Design the shell of the cup store on top of a kiosk's tower. We build 100 kiosks a year.

The datum is the tower's axis at counter level, x right, y back. The tower's foot ends at z = 368. The roof is a sheet 330 (x) by 400 (y) with 45 mm corners, its underside at z = 958.5. A floor sheet at z = 416 to 417.5 is welded inside the shell, and carries it. Four clear tubes, 100 across, stand at x = -88 and 88, y = -90 and 90, up to z = 870. Staff and customers must see the cup stock from front and rear, also from an angle.

A person may push the roof sideways with 100 N; nothing may stay bent. Hands touch the edges.

The stock must be seen from an angle, so the windows take the whole front and rear and run round the corners: about 115 mm into the side at the front, 70 at the rear. What carries the roof is one flat web per side, 213 mm wide at its narrowest.

A sideways push bends those webs the weak way, so thickness decides. In 4 mm S235 I estimate 3.6 mm of sway and 55 MPa at 100 N, to be tested. In 1.5 mm sheet the sway would be (4 / 1.5)^3 = 19 times as much.

The piece is half the shell, 590 mm tall, laser-cut and rolled at two corners. The windows lie symmetrically about mid-height, so the other half is the same piece upside down. Bands 49 mm high remain above and below; the lower one hides the floor's edge. The cut edges are broken 0.3 mm.

The model, in build123d:

```python
"""Tower head. The right half, about its middle; the left one is the same piece upside down."""

from math import acos, sin, tan
from build123d import *

THIN_T = 1.5
EDGE_BREAK = 0.3
TOWER_X = 165
TOWER_Y = 200
TOWER_R = 45
FOOT_X = 230
FOOT_H = 368
HEAD_FOOT, HEAD_FLOOR, HEAD_TOP, WINDOW_DEPTHS = FOOT_H + 0.5, 416, 960, (115, 70)  # windows: front and rear
HEAD_MIDDLE = (HEAD_FOOT + HEAD_TOP - THIN_T) / 2
HEAD_T = 4  # the windows leave two flat webs; at this thickness 100 N at the roof sways them 3.6, at 55 MPa
CUT = Mode.SUBTRACT
WAY = {"x": Vector(1, 0, 0), "y": Vector(0, 1, 0), "z": Vector(0, 0, 1)}


def plane(axis, at):
    return {"x": Plane.YZ.offset(at), "y": Plane.XZ.offset(-at), "z": Plane.XY.offset(at)}[axis]


def rect(u0, u1, v0, v1, r=0):
    with BuildSketch() as s:
        with Locations(((u0 + u1) / 2, (v0 + v1) / 2)):
            RectangleRounded(u1 - u0, v1 - v0, r) if r else Rectangle(u1 - u0, v1 - v0)
    return s.sketch


def path(points):
    """Edges along (u, v) or (u, v, corner radius)."""
    corners, edges = [Vector(p[0], p[1]) for p in points], []
    last = corners[0]
    for before, here, after, p in zip(corners, corners[1:], corners[2:], points[1:]):
        back, on, r = (before - here).normalized(), (after - here).normalized(), p[2] if len(p) > 2 else 0
        half = acos(back.dot(on)) / 2
        start, end = here + back * r / tan(half), here + on * r / tan(half)
        if (start - last).length > 1e-6:
            edges.append(Edge.make_line(last, start))
        if r:
            edges.append(Edge.make_three_point_arc(start, here + (back + on).normalized() * (r / sin(half) - r), end))
        last = end
    return edges + [Edge.make_line(last, corners[-1])]


def face(edges):
    with BuildSketch() as s:
        make_face(edges)
    return s.sketch


def outline(*points):
    """A closed outline through (u, v) or (u, v, corner radius)."""
    start = ((points[0][0] + points[-1][0]) / 2, (points[0][1] + points[-1][1]) / 2)
    return face(path([start, *points, start]))


def slab(axis, sketch, a, b, mode=Mode.ADD):
    """Extrudes a sketch from a to b along the axis."""
    return extrude(plane(axis, min(a, b)) * sketch, amount=abs(b - a), dir=WAY[axis], mode=mode)


def block(x0, x1, y0, y1, z0, z1, r=0, mode=Mode.ADD):
    return slab("z", rect(x0, x1, y0, y1, r), z0, z1, mode)


def tower_corners(right, right_r, inset=0):
    x, y, r = TOWER_X - inset, TOWER_Y - inset, TOWER_R - inset
    return [(-x, -y, r), (right - inset, -y, right_r - inset), (right - inset, y, right_r - inset), (-x, y, r)]


def head_skin(depth=0, back=0):
    """The outer face of the head's right half, or the layer so deep under it, with its edges set back so far."""
    half = (HEAD_TOP - THIN_T - HEAD_FOOT) / 2 - back
    with BuildPart() as body:
        slab("z", outline(*tower_corners(TOWER_X, TOWER_R)), -half, half)
        block(-FOOT_X, back, -TOWER_Y, TOWER_Y, -half, half, mode=CUT)
        with BuildSketch(plane("x", 0)):
            for side, window in zip((-1, 1), WINDOW_DEPTHS):
                with Locations((side * (TOWER_Y - THIN_T / 2), 0)):
                    Ellipse(window + back, HEAD_MIDDLE - HEAD_FLOOR - THIN_T + back)
        extrude(amount=FOOT_X, mode=CUT)
    skin = Shell([f for f in body.faces() if f.geom_type in (GeomType.PLANE, GeomType.CYLINDER) and abs(f.normal_at().Z) < 0.5 and f.normal_at().X > -0.5])
    corners = [Vector(v) for v in skin.vertices()]
    return Shell([f for f in Solid.thicken(skin, -depth).faces() if all(Vector(v) not in corners for v in f.vertices())]) if depth else skin


edge = EDGE_BREAK

with BuildPart() as p:
    if edge:  # the cut face and its two chamfers are lofted from rim to rim
        layers = [head_skin(0, edge), head_skin(edge), head_skin(HEAD_T - edge), head_skin(HEAD_T, edge)]
        rims = [Wire([e for e in layer.edges() if sum(e in f.edges() for f in layer.faces()) == 1]) for layer in layers]
        add(Solid(Shell([*layers[0].faces(), *Shell.make_loft(rims, ruled=True).faces(), *layers[-1].faces()])))
    else:
        add(Solid.thicken(head_skin(), -HEAD_T))

result = p.part
```
